Until it is plugged in, an LC plug's polished ferrule end must stay free of dust and must not be touched, not even by its cover. The ferrule is 1.249 mm across, with a 0.45 mm long bevel at its tip, and stands 1.8 mm out of the plug's front; around it the 4.47 mm square housing has a round recess, 3.15 mm wide at the front, 3.1 mm wide at its floor and 3.1 mm deep. The cover has to stay on in a bag, come off with two fingers and go back on, and 1,000,000 are needed a year.

The ferrule itself is the best thing to hold on to, because it is round, smooth and hard. A soft TPE cap with a bore smaller than the ferrule needs no other catch.

The bore opens from 1.05 mm, level with the housing's front, to 1.4 mm at its mouth, so it finds the ferrule easily and then grips about 2.6 mm of it. Its floor lies 0.9 mm beyond the polished end, which therefore touches nothing. A 2.9 mm spigot reaches 2.2 mm into the recess with a little play and makes a long path for dust.

Outside, a 3.8 mm body ends in a 4.7 mm rim. The 0.45 mm step gives a fingernail its hold, and the rim is also where the mould parts, with a straight pull to both sides.

CAD program (CadQuery, mm):

```python
"""LC dust cap."""

from math import radians, tan
import cadquery as cq

DRAFT = 0.5
EDGE = 0.2
CAP_D, CAP_L, CAP_RIM_D, CAP_RIM_L = 3.8, 3.9, 4.7, 1.1
CAP_SPIGOT_D = 2.9
CAP_SPIGOT_L = 2.2
CAP_BORE = 1.0
CAP_MOUTH = 1.4
CAP_FLOOR = -2.7


def flare(length):
    """What the draft adds to a width over this length."""
    return 2 * length * tan(radians(DRAFT))


def core(*outline):
    """A round solid that is closed at both ends."""
    points = [(0, outline[0][1]), *[(d / 2, z) for d, z in outline], (0, outline[-1][1])]
    return cq.Workplane("XZ").polyline(points).close().revolve(360, (0, 0), (0, 1))


cap = (
    cq.Workplane("XY", origin=(0, 0, -CAP_L))
    .circle(CAP_RIM_D / 2)
    .extrude(CAP_RIM_L)
    .edges("%CIRCLE")
    .fillet(2 * EDGE)
)
cap = cap.union(core((CAP_D, CAP_RIM_L - CAP_L), (CAP_D - flare(CAP_L), 0), (CAP_SPIGOT_D, 0), (CAP_SPIGOT_D - flare(CAP_SPIGOT_L), CAP_SPIGOT_L)))
bore = core((CAP_BORE, CAP_FLOOR), (CAP_BORE + flare(-CAP_FLOOR), 0), (CAP_MOUTH, CAP_SPIGOT_L))  # its deep end stretches over the ferrule
cap = cap.cut(bore)

result = cap
```
